Users close a centrifuge rotor by screwing this piece down on its cover. It also seals the middle of the cover against vacuum.

Datum: the cover's flat top.
- Titanium post: M24 x 1, right hand, threaded from 1.7 to 8 mm above the datum, where it ends.
- Cover: bore Ø24.5 with a 0.4 mm chamfer; flat round it to Ø90.
- Seal ring: 31 x 1.5, against 1 bar.
- Tightened by hand or with a 6.5 mm steel bar, up to 5 N·m.
- Axial pull at 80,000 rpm: about 5 kN.
- Height available: 41 mm.
- Greased thread; ethanol wipes.

Make 300 a year.

The post ends inside the nut, so a blind nut closes the leak path through the thread. A 4 mm web stands above an 11.5 mm bore and leaves 3.5 mm over the post.

7075-T6 is light at speed and does not gall on titanium as a titanium nut would. The nut is turned from bar, threaded, anodised and balanced. A relief, Ø24.4 x 2.5, gives the threading tool its run-out.

The Ø40.5 skirt makes room for a face groove 1.15 deep with a Ø32 inner wall. It stretches the ring 3% and squeezes it 22% when the metal faces meet. A cone narrows from the skirt to a Ø26.5 neck under the Ø28.5 grip.

One Ø6.8 hole crosses both walls of the grip for the bar. At 5 N·m each wall takes about 200 N, or 9 MPa of bearing. A Ø21.5 cup lightens the top and leaves 3.5 mm walls.

The model, in build123d:

```python
"""Locking nut."""

from build123d import *

EDGE = 0.4
THREAD_D = 24
THREAD_LEAD = 0.7
CORD, GROOVE_W, NUT_GROOVE_D = 1.5, 2, 32
GROOVE_DEPTH = 1.15
SKIRT_D, SKIRT_H, NECK_D, NECK_H, NECK_BLEND = 40.5, 2, 26.5, 15.5, 0.3
GRIP_D, NUT_H, NUT_EDGE, CUP_D = 28.5, 27, 0.6, 21.5
BAR_HOLE_D = 6.8
BAR_HOLE_Z = 20.3
CUP_DEPTH, NUT_BORE_DEPTH, NUT_RELIEF_D, NUT_RELIEF_W = 11.5, 11.5, 24.4, 2.5


def face_groove(d):
    """An O-ring's groove in the face z = 0, from the inside outward."""
    return [(d / 2, 0), (d / 2, GROOVE_DEPTH, CORD / 2), (d / 2 + GROOVE_W, GROOVE_DEPTH, CORD / 2), (d / 2 + GROOVE_W, 0)]


NUT_THREAD = [(0, NUT_BORE_DEPTH), (NUT_RELIEF_D / 2, NUT_BORE_DEPTH), (NUT_RELIEF_D / 2, NUT_BORE_DEPTH - NUT_RELIEF_W),
              (THREAD_D / 2, NUT_BORE_DEPTH - NUT_RELIEF_W), (THREAD_D / 2, THREAD_LEAD), (THREAD_D / 2 + THREAD_LEAD, 0)]
SKIRT = [(SKIRT_D / 2, 0, EDGE), (SKIRT_D / 2, SKIRT_H), (NECK_D / 2, NECK_H, NECK_BLEND)]
GRIP = [(GRIP_D / 2, NECK_H, EDGE), (GRIP_D / 2, NUT_H, NUT_EDGE)]
CUP = [(CUP_D / 2, NUT_H, NUT_EDGE), (CUP_D / 2, NUT_H - CUP_DEPTH, EDGE), (0, NUT_H - CUP_DEPTH)]


def section(outline):
    """Sketches a turned outline in the xz plane and blends its corners."""
    with BuildSketch(Plane.XZ, mode=Mode.PRIVATE) as sketch:
        Polygon(*[corner[:2] for corner in outline], align=None)
        for r, z, blend in (corner for corner in outline if len(corner) == 3):
            fillet(sketch.vertices().sort_by_distance((r, z))[0], blend)
    return sketch.sketch


with BuildPart() as nut:
    revolve(section([*NUT_THREAD, *face_groove(NUT_GROOVE_D), *SKIRT, *GRIP, *CUP]))
    with Locations(Plane.XZ.shift_origin((0, 0, BAR_HOLE_Z))):
        Hole(BAR_HOLE_D / 2)

result = nut.part
```
